Design the cheek that holds a drone's stabiliser above its tail boom; one stands on each side of the boom, four a year in all. Take the centre of the stabiliser's spar as datum. The spar is a carbon tube of 60 mm that runs through the cheek, square to it, and stays in it for good. The boom offers two cross pins with M6 threads in their ends, 150 mm below the datum and 55 mm ahead of and behind it. The cheek lies flat against the pin ends, and the stabiliser must come off there for transport. A gust on one half of the tail loads a cheek with 2.1 kN, up or down. Temperatures reach -70 C.

The load comes from one spar and goes to two pins, so the shortest structure is an upturned V. Its two legs splay by 20 degrees and hold the spar fore and aft by their spread, without a brace.

I mill it from 7075-T6 plate, 5 mm thick, and paint it. The ring has a bore of 60.4 mm, which leaves 0.2 mm of glue round the spar, and a rim of 7 mm. Each leg is 20 mm wide with a rounded end and a 6.6 mm hole for its M6 screw.

A leg takes about 1.1 kN. At the hole the section left is 2 x 6.7 x 5 = 67 mm², so the stress is 17 MPa. Thickness is set by buckling instead: pinned over its 160 mm, a leg of 20 x 5 mm holds about 5.7 kN. Radii of 10 mm where the legs meet the ring and each other keep the corners soft and suit a large cutter.

CAD program (CadQuery, mm):

```python
"""Saddle. One of two cheeks: its ring is bonded on the stabiliser's spar, and its legs are screwed to two pins in the boom. x forward, y up"""

import math

import cadquery as cq

SIDES = (1, -1)  # ahead of the spar, behind it
TUBE_GLUE = 0.2
SADDLE_PIN = (12, 6)
HANGER_RIM = 7
TAIL_SPAR = (60, 0.5)
STAB_RISE = 150
SADDLE = 5
SADDLE_PITCH = 110
SADDLE_EYE = 10
CLEARANCE = {3: 3.4, 4: 4.5, 5: 5.5, 6: 6.6, 8: 9, 12: 13}

spar, eyes = TAIL_SPAR[0] / 2 + TUBE_GLUE, [(side * SADDLE_PITCH / 2, -STAB_RISE) for side in SIDES]
rim = spar + HANGER_RIM

legs = cq.Workplane("XY")
for x, y in eyes:
    leg = (
        cq.Workplane("XY")
        .center(x / 2, y / 2)
        .slot2D(math.hypot(x, y) + 2 * SADDLE_EYE, 2 * SADDLE_EYE, math.degrees(math.atan2(y, x)))
        .extrude(SADDLE / 2, both=True)
    )
    legs = legs.add(leg) if not legs.objects else legs.union(leg)
legs = legs.edges("|Z").edges(cq.selectors.NearestToPointSelector((0, -spar, 0))).fillet(SADDLE_EYE)

ring = cq.Workplane("XY").circle(rim).extrude(SADDLE / 2, both=True)
result = (
    legs.union(ring)
    .edges("|Z")
    .edges(cq.selectors.BoxSelector((-rim, -rim, -SADDLE), (rim, -SADDLE_EYE, SADDLE)))
    .fillet(SADDLE_EYE)
    .faces(">Z")
    .workplane(origin=(0, 0, 0))
    .hole(2 * spar)
    .pushPoints(eyes)
    .hole(CLEARANCE[SADDLE_PIN[1]])
)
```
